Inside the boot of a gait trainer, a steel strip 32 mm wide bears the patient's foot, and this part keeps the foot off the metal. The strip's inner face runs straight down the calf for 183 mm, round the heel through 89° at a radius of 36 mm, then 102 mm forward under the sole. It has 4 mm tapped holes. At each step the patient, of up to 85 kg, stands on it in socks. It should go in after the straps are fitted, and be replaceable. Ten are needed a year.

The strip's edges are the worst place for a foot, so the liner must be wider and longer than the steel. At 60 mm it stands 14 mm over each side, and it runs 5 mm past both ends.

Felt 5 mm thick spreads the pressure over the tapped holes and takes the 36 mm bend without a seam; its own inner radius becomes 31 mm. So the liner is one plain strip, cut flat about 350 mm long. It is passed in under the straps and glued to the steel, and can be peeled off when worn.

The part in CadQuery (millimetres):

```python
"""Boot liner."""

import math
import cadquery as cq

BOOT_SCREWS = (-170, -275, -287)
STIRRUP_RADIUS = 36
STIRRUP_ANGLE = 89
STIRRUP_TOE = 102
STIRRUP_TOP = BOOT_SCREWS[0] + 8
HEEL_CENTRE = (4.1, -345.2)
LINER_WIDTH, LINER_THICKNESS, LINER_LAP = 60, 5, 5


def polar(radius, angle, centre=(0, 0)):
    return (centre[0] + radius * math.cos(math.radians(angle)), centre[1] + radius * math.sin(math.radians(angle)))


def round_heel(radius, thickness, lap=0):
    """A sketch of a strip that runs down the calf, round the heel at this inside radius, and along the sole."""
    bend = lambda r: [polar(r, -STIRRUP_ANGLE * f, HEEL_CENTRE) for f in (0, 0.5, 1)]
    ends = lambda r: [(HEEL_CENTRE[0] + r, STIRRUP_TOP + lap), polar(STIRRUP_TOE + lap, -STIRRUP_ANGLE - 90, bend(r)[2])]
    inner, outer = radius, radius + thickness
    return (
        cq.Workplane("XZ")
        .moveTo(*ends(inner)[0])
        .lineTo(*bend(inner)[0])
        .threePointArc(bend(inner)[1], bend(inner)[2])
        .lineTo(*ends(inner)[1])
        .lineTo(*ends(outer)[1])
        .lineTo(*bend(outer)[2])
        .threePointArc(bend(outer)[1], bend(outer)[0])
        .lineTo(*ends(outer)[0])
        .close()
    )


result = round_heel(STIRRUP_RADIUS - LINER_THICKNESS, LINER_THICKNESS, LINER_LAP).extrude(LINER_WIDTH / 2, both=True)
```
